When the roof of this bird cage is open, two wire flaps stand facing each other, and a perch goes between them; we need 20,000 a year. Each flap offers a level 3 mm cross wire, and the two are 410 mm apart between centres. A 2 mm upright bar crosses each of them, its centre 2.2 mm nearer the middle of the cage. The perch must stop the flaps from falling outward or inward, stay put without fasteners, and lift off by hand when a flap is sprung aside. It carries 20 N at its middle. Cockatiels and lovebirds grip anything from 15 to 25 mm thick, and they will gnaw it.

Gnawing decides the material: bare beech, with no varnish to swallow. A 20 mm dowel sits in the middle of the grip range. The load gives 20 × 410 / 4 = 2,050 N·mm, or 2.6 MPa, so strength does not set the diameter.

Both ends are alike. A groove across the underside, 5 mm wide and 2.5 mm deep, drops over the cross wire and holds the flap both ways, with up to 1 mm of play to each side. The upright bar stands in the way just inboard, so a 2.5 mm slot runs in from the end and straddles it. That also stops the perch from rolling and from sliding along the wire. The slot is 13.5 mm deep, 5.5 mm past the wire's centre, which clears the bar.

The perch runs 8 mm beyond each wire, 426 mm in all. The dowel is sawn with the grain along it, and the ends are routed in one set-up.

CAD program (FreeCAD, mm):

```python
"""Top perch."""

from math import cos, radians, sin

import FreeCAD as App
import Part
from FreeCAD import Vector

RAIL = 3
PITCH = 17
SET_DOWN = 0.3                          # crossed wires sink into each other as they are resistance welded
RAIL_LAYER = RAIL - SET_DOWN            # between the centres of two 3 mm wires welded across each other
PLAY = 0.5                              # in eyes, with room for the powder coat
RAIL_EYE = RAIL + PLAY
CORNER = 13.5 * PITCH                   # corner posts from the middle, and the dome's radius
ROOF_RAIL_R = CORNER + RAIL
HINGE_ANGLE = 46
FLAP_CROSS = 82.7
FLAP_HINGE_R = ROOF_RAIL_R - RAIL_EYE
FLAP_RAIL_R = FLAP_HINGE_R + RAIL_LAYER
FLAP_OPEN = 82                          # past centre, on its stops
PERCH_D, PERCH_OVERHANG = 20, 8
PERCH_SLOT, PERCH_SLOT_DEPTH, NOTCH_R = 2.5, 13.5, 2.5


def polar(r, angle, y=0):
    return Vector(r * cos(radians(angle)), y, r * sin(radians(angle)))


FLAP_HINGE = polar(ROOF_RAIL_R, HINGE_ANGLE)


def swung(angle):
    return App.Placement(Vector(0, 0, 0), App.Rotation(Vector(0, 1, 0), angle), FLAP_HINGE)


PERCH_WIRE = swung(FLAP_OPEN).multVec(polar(FLAP_RAIL_R, FLAP_CROSS))
TOP_PERCH_HALF = round(PERCH_WIRE.x) + PERCH_OVERHANG
half = TOP_PERCH_HALF

slots = [
    Part.makeBox(
        2 * PERCH_SLOT_DEPTH, PERCH_SLOT, 2 * PERCH_D,
        Vector(x - PERCH_SLOT_DEPTH, -PERCH_SLOT / 2, -PERCH_D),
    )
    for x in (-half, half)
]
notches = [
    Part.makeCylinder(NOTCH_R, PERCH_D, Vector(x, -PERCH_D / 2, -PERCH_D / 2), Vector(0, 1, 0))
    for x in (PERCH_OVERHANG - half, half - PERCH_OVERHANG)
]

perch = Part.makeCylinder(PERCH_D / 2, 2 * half, Vector(-half, 0, 0), Vector(1, 0, 0))
result = perch.cut(slots).cut(notches)
Part.show(result)
```
